A rolling toy trails on two free rollers at its rear. Datum: the roller's centre, on its pin's axis, 7 mm above the floor.

- The pin is steel, 2.0 mm across, fixed at both ends.
- The roller sits in a pocket open downward. It is 7.2 mm wide at its roof, 8.2 mm above the axis, and 7.5 mm wide at the pin. Front and rear walls stand at least 8.2 mm from the axis.
- The roller must not rub on the pocket's walls.
- It carries 17 N when a cat leans over it, and well under 1 N otherwise.
- It turns at about 280 rpm, on hard floors with dust and hair. It should slide sideways a little when the toy swings round.
- 200,000 a year.

Low friction matters twice here, on the pin and across the floor when the toy swings. Acetal gives both without a bush, and the roller is injection-moulded in one piece.

It is 14 mm across, to suit the axis height, which leaves 1.2 mm to the pocket's roof. The tread is 6.6 mm wide with edges rounded to 0.5 mm, so it slips sideways instead of catching in floor joints.

The hub is 6.9 mm long, slightly longer than the tread. Its small end faces meet the pocket first, where they drag least. The bore is 2.15 mm, loose enough to turn with some dust in it. With lead-ins off, 6.3 mm of it bears, so 17 N presses with 17 / (2 × 6.3) = 1.3 MPa.

Both sides are cored, leaving a 1.4 mm web and rim. A solid roller would sink in the middle of its tread.

CAD program (OpenSCAD, mm):

```openscad
// Roller.

$fn = 96;

DRAFT = 1.0;
THIN_WALL = 1.4;
LEAD_IN = 0.3;
SHAFT_D = 2.0;
RUN = 0.15;
RUN_BORE = SHAFT_D + RUN;
GEAR_HUB_D = 5.0;
ROLLER_D = 14;
ROLLER_W = 6.6;
ROLLER_HUB_L = 6.9;
RIM_FILLET = 0.5;
eps = 0.01;

// All sections are (radius, height), to revolve about Z.

// A disc drafted both ways from z = 0, with rounded rim edges.
module rim_section(d, width) {
    z = width / 2 - RIM_FILLET;
    r = d / 2 - z * tan(DRAFT) - RIM_FILLET / cos(DRAFT);
    hull() {
        polygon([[0, -width / 2], [d / 2, 0], [0, width / 2]]);
        for (side = [-1, 1])
            translate([r, side * z]) circle(RIM_FILLET);
    }
}

// Cores a wheel out between its hub and rim.
module dish_section(outer_r, face, floor_z, inner_r = GEAR_HUB_D / 2) {
    polygon([
        [inner_r, face + eps], [outer_r, face + eps], [outer_r, face],
        [outer_r - 0.1, floor_z], [inner_r + 0.1, floor_z], [inner_r, face]
    ]);
}

// The hub, drafted where it stands proud of the wheel's faces.
module hub_section(d, length, width) {
    end = length / 2;
    face = width / 2;
    wide = d / 2 + (end - face) * tan(DRAFT);
    polygon([
        [0, -end], [d / 2, -end], [wide, -face],
        [wide, face], [d / 2, end], [0, end]
    ]);
}

// A through bore on the Z axis with a lead-in at each end.
module bore_section(d, z0, z1, lead = LEAD_IN) {
    r = d / 2;
    polygon([
        [-eps, z1 + eps], [r + lead, z1 + eps], [r + lead, z1], [r, z1 - lead],
        [r, z0 + lead], [r + lead, z0], [r + lead, z0 - eps], [-eps, z0 - eps]
    ]);
}

// A disc wheel about z = 0, cored out on both sides.
module wheel_section(rim_d, width, hub_l) {
    difference() {
        rim_section(rim_d, width);
        for (side = [0, 1])
            mirror([0, side])
                dish_section(rim_d / 2 - THIN_WALL, width / 2, THIN_WALL / 2);
    }
    hub_section(GEAR_HUB_D - 0.4, hub_l, width);
}

module roller() {
    rotate_extrude()
        difference() {
            wheel_section(ROLLER_D, ROLLER_W, ROLLER_HUB_L);
            bore_section(RUN_BORE, -ROLLER_HUB_L / 2, ROLLER_HUB_L / 2);
        }
}

roller();
```
